For an air-cushion table that carries glass sheets of up to 570 kg, design the covering of one deck board. The board is 717 wide and 1885 long, and its neighbours lie 3 mm away on either side. Air comes up through 5 mm holes in three rows, one along the middle and one 340 to either side. Each row has 12 holes, 155 apart, centred on the length. The covering must bring the surface to 3 mm above the board, let the air out freely, and not scratch the glass when the air is off and the sheet rests on it. The board's screw heads are sunk below its face and need not stay reachable. Splinters will wear it, so it should be cheap to replace. Two boards per table use this covering, 120 a year.

Glass rests here whenever the air is off, so the surface must be soft and must not hold the glass back when it moves again. Felt does that, and at 3 mm it gives the surface height directly.

The piece is as large as the board, 717 x 1885, so the 3 mm seams stay open and one covering can be peeled off without disturbing the next.

Its 36 holes are 8 mm over the board's 5 mm ones. That leaves 1.5 mm all round, so felt laid slightly off or stretched in gluing does not choke the air. The smaller hole in the board still sets the flow.

The screws are simply covered. The felt is laser-cut from the roll in one go, outline and holes together, which costs no tool and lets the customer order a spare cut the same way.

The model, in CadQuery:

```python
"""Middle felt."""

import cadquery as cq

SIDES = (-1, 1)


def grid(xs, ys):
    return [(x, y) for x in xs for y in ys]


def both(*values):
    return sorted(s * v for v in values for s in SIDES)


def row(count, pitch, middle=0):
    return [middle + (k - (count - 1) / 2) * pitch for k in range(count)]


FELT = 3
BOARD = 25.4
SEAM_LINE = 20
FRONT_FRAME = (-2200, -288)
STRINGER_PITCH = 360
STRINGERS = row(10, STRINGER_PITCH)  # under the felt's seams and between them
STRIP = {"type": "rect", "w": 30, "h": FELT + BOARD, "r": 3}
SEAM = 3
FRONT_DECK = (FRONT_FRAME[0] + STRIP["w"], -285)  # where the board begins and ends along its length
FRONT_PANEL_L = FRONT_DECK[1] - FRONT_DECK[0]
SEAMS = STRINGERS[2::2]
FRONT_LINES = sorted([x for x in STRINGERS if x not in SEAMS] + [x + u for x in SEAMS for u in both(SEAM_LINE)])
MIDDLE_PANELS = [(a + SEAM / 2, b - SEAM / 2) for a, b in zip(SEAMS, SEAMS[1:])]
FELT_HOLE = 8
AIR_PITCH = 155
FRONT_AIR = row(12, AIR_PITCH)


def middle(span):
    return (span[0] + span[1]) / 2


def length(span):
    return span[1] - span[0]


def lines_under(span, lines):
    """The rows of nozzles and screws under a panel, from its middle."""
    return [x - middle(span) for x in lines if span[0] < x < span[1]]


span = MIDDLE_PANELS[0]
long = FRONT_PANEL_L
lines = FRONT_LINES
air = FRONT_AIR

cloth = (
    cq.Workplane("XY")
    .box(length(span), long, FELT, centered=(True, True, False))
    .faces(">Z")
    .workplane(origin=(0, 0, FELT))
    .pushPoints(grid(lines_under(span, lines), air))
    .hole(FELT_HOLE)
)

result = cloth
```
